Design the piece that stops a prosthetic knee when it is straight, anchors its brake springs and backs its kneecap. All positions are from the knee axis. The thigh part's flat chin comes down to 6.3 mm above the axis, centred 55 mm ahead, with up to 1.6 kN; a polyurethane pad 33 × 9 × 3 mm softens it.

Two steel ears, 35.2 mm apart, offer upward-open 3.1 mm slots at 52.5 ahead and 13 below, and 7 mm holes at 43 ahead and 39.5 below. The shin's front wall has a hole for an M6 screw, put in from the front, 56 below, its seat 55.5 ahead. At 42.5 ahead, a spring bar rests at 19 below, and a stack of disc springs on a 6 mm rod pushes up with 300 N from underneath; its 13.6 mm square end washer must not turn. The kneecap's screws are 27.6 mm apart, 23.5 below, and a kneeling wearer presses it rearward with 1,230 N. 1,000 a year.

Everything here hangs on one upright plate, so I mill it from 7075 bar, 6 mm thick and 34.9 mm wide, to slide between the ears. Its head is 11 mm deep and holds the pad in a pocket 2.5 mm deep. The pad stands 0.5 mm proud, and after that the metal rim takes the load. On the pad's area 1.6 kN is 5.4 MPa.

Two 3 mm dowels, pressed into the sides, rest in the ears' slots and lead stop and kneeling loads into the ears, not into the shin's front wall. Even alone they see only 1,600 / 2 / 7.1 = 113 MPa in shear. Their bores are reamed to 2.99–3.00 mm, after anodising, as the film would narrow them. A 3 m6 dowel measures 3.002–3.008 mm, so it always grips, and stretches the metal round it by 0.018 / 3 = 0.6% at most. In a 2.97 mm bore it would be at least 0.032 / 3, about 1%, where 7075 yields at 0.7% and the walls beside it are only 1.5 mm thick.

A shelf, 16 wide and 5 thick, carries the bar on top and the springs below. With 300 N at 7 mm from the plate its root bears 31 MPa. The plate's rear face passes 0.2 mm from the square washer and stops it turning. Lower down, two wings give depth for M5 threads with 7 mm shoulder seats, and a narrow tongue reaches the front screw.

CAD program (CadQuery, mm):

```python
"""Front stop."""

import math
import cadquery as cq

KNEE_Z = 262
PRESS = 0.005  # taken off a bore that a dowel is pressed into: the middle of 2.99 to 3.00, reamed after anodising
CLEAR = {2: 2.2, 2.5: 2.7, 3: 3.4, 4: 4.5, 5: 5.5, 6: 6.6}
BUTTON_Z = 206
CHIN = 6.3
DOWEL_ROOM = 0.9
WEB_X = 17.6
SHOULDER_D = 7
STACK_Y = -42.5
BAR_FOOT = -19
STOP_PAD = (33, 9)
BUFFER_T, BUFFER_R, BUFFER_PROUD, BUFFER_PLAY = 3, 2.6, 0.5, 0.05  # the pad lies in a pocket, whose rim takes over once the pad has given so far
HEAD_FRONT, HEAD_FOOT, HEAD_TOP = -60.5, -1, CHIN - BUFFER_PROUD  # the front stop's head reaches into the kneecap
STOP_FRONT, STOP_T, STOP_HALF, STOP_FOOT, TONGUE_HALF, TONGUE_END = -55.5, 6, WEB_X - 0.15, -45, 7, -62.5
SHELF_HALF, SHELF_T, SHELF_REAR, SHELF_HOLE = 8, 5, -35.5, 6.5
STOP_SCREW = (-43, -39.5)
STOP_SCREW_SEAT = 3
STOP_DOWEL_AT, STOP_DOWEL, STOP_DOWEL_X = (STOP_FRONT + STOP_T / 2, -13), (3, 10), 10.9  # passes a kneeling user's weight to the ears
WING, WING_L, WING_IN = 11, 12, 8.5
STOP_PAD_Y = (HEAD_FRONT + STOP_FRONT + STOP_T) / 2
CAP_SCREW_X = 13.8
CAP_SCREW_Z = 238.5
CAP_SINK = 2
CAP_SINK_D = 6

rear = STOP_FRONT + STOP_T

# the front stop seen from the front, as (x, z)
right = [(TONGUE_HALF, TONGUE_END), (TONGUE_HALF, STOP_FOOT), (STOP_HALF, STOP_FOOT), (STOP_HALF, HEAD_TOP)]
block = (
    cq.Workplane("XZ", origin=(0, STOP_FRONT, 0))
    .polyline(right + [(-x, z) for x, z in reversed(right)])
    .close()
    .extrude(-STOP_T)
)
block = block.edges("|Y and <Z").fillet(5)
block = (
    block.edges("|Y")
    .filter(lambda e: abs(e.Center().z - STOP_FOOT) < 0.01 and abs(e.Center().x) < TONGUE_HALF + 0.01)
    .fillet(3.2)
)
block = (
    block.edges("|Y")
    .filter(lambda e: abs(e.Center().z - STOP_FOOT) < 0.01 and abs(e.Center().x) > STOP_HALF - 0.01)
    .fillet(1)
)

head = cq.Workplane("XY", origin=(-STOP_HALF, HEAD_FRONT, HEAD_FOOT)).box(
    2 * STOP_HALF, rear - HEAD_FRONT, HEAD_TOP - HEAD_FOOT, centered=False
)
pocket = (
    cq.Workplane("XY", origin=(0, STOP_PAD_Y, CHIN - BUFFER_T))
    .rect(STOP_PAD[0] + 2 * BUFFER_PLAY, STOP_PAD[1] + 2 * BUFFER_PLAY)
    .extrude(BUFFER_T)
    .edges("|Z")
    .fillet(BUFFER_R + BUFFER_PLAY)
)

# shelf: the spring bar rests on it, the disc springs bear under it
shelf = cq.Workplane("XY", origin=(-SHELF_HALF, rear, BAR_FOOT - SHELF_T)).box(
    2 * SHELF_HALF, SHELF_REAR - rear, SHELF_T, centered=False
)

# wings for the two stop screws
wing = (
    cq.Workplane("XY", origin=(WING_IN, rear, STOP_FOOT))
    .box(STOP_HALF - WING_IN, WING_L, WING, centered=False)
    .edges("|Y and >X and <Z")
    .fillet(1)
)

stop = block.union(head).cut(pocket).union(shelf).union(wing).union(wing.mirror("YZ"))

stop = (
    stop.copyWorkplane(cq.Workplane("XY", origin=(0, 0, BAR_FOOT)))
    .pushPoints([(0, STACK_Y)])
    .hole(SHELF_HOLE, SHELF_T)
)

# holes through the block, drilled from the rear, as (z, x)
stop = (
    stop.copyWorkplane(cq.Workplane("ZX", origin=(0, rear, 0)))
    .pushPoints([(BUTTON_Z - KNEE_Z, 0)])
    .hole(6, STOP_T)
    .pushPoints([(CAP_SCREW_Z - KNEE_Z, side * CAP_SCREW_X) for side in (-1, 1)])
    .cboreHole(CLEAR[3], CAP_SINK_D, CAP_SINK, STOP_T)
)

# stop screw and dowel, drilled from each side
screw = (
    cq.Workplane("YZ", origin=(WING_IN, *STOP_SCREW))
    .circle(5 / 2)
    .extrude(STOP_HALF - WING_IN)
)
seat = (
    cq.Workplane("YZ", origin=(STOP_HALF - STOP_SCREW_SEAT, *STOP_SCREW))
    .circle(SHOULDER_D / 2)
    .extrude(STOP_SCREW_SEAT)
)
bore_r = (STOP_DOWEL[0] - PRESS) / 2
mouth_r = (STOP_DOWEL[0] + 0.6) / 2
depth = STOP_HALF - STOP_DOWEL_X + DOWEL_ROOM
tip = bore_r / math.tan(math.radians(59))
dowel = (
    cq.Workplane("XY", origin=(STOP_HALF, *STOP_DOWEL_AT))
    .polyline([(0, 0), (0, mouth_r), (bore_r - mouth_r, bore_r), (-depth, bore_r), (-depth - tip, 0)])
    .close()
    .revolve(360, (0, 0, 0), (1, 0, 0))
)
for tool in (screw, seat, dowel):
    stop = stop.cut(tool).cut(tool.mirror("YZ"))

result = stop
```
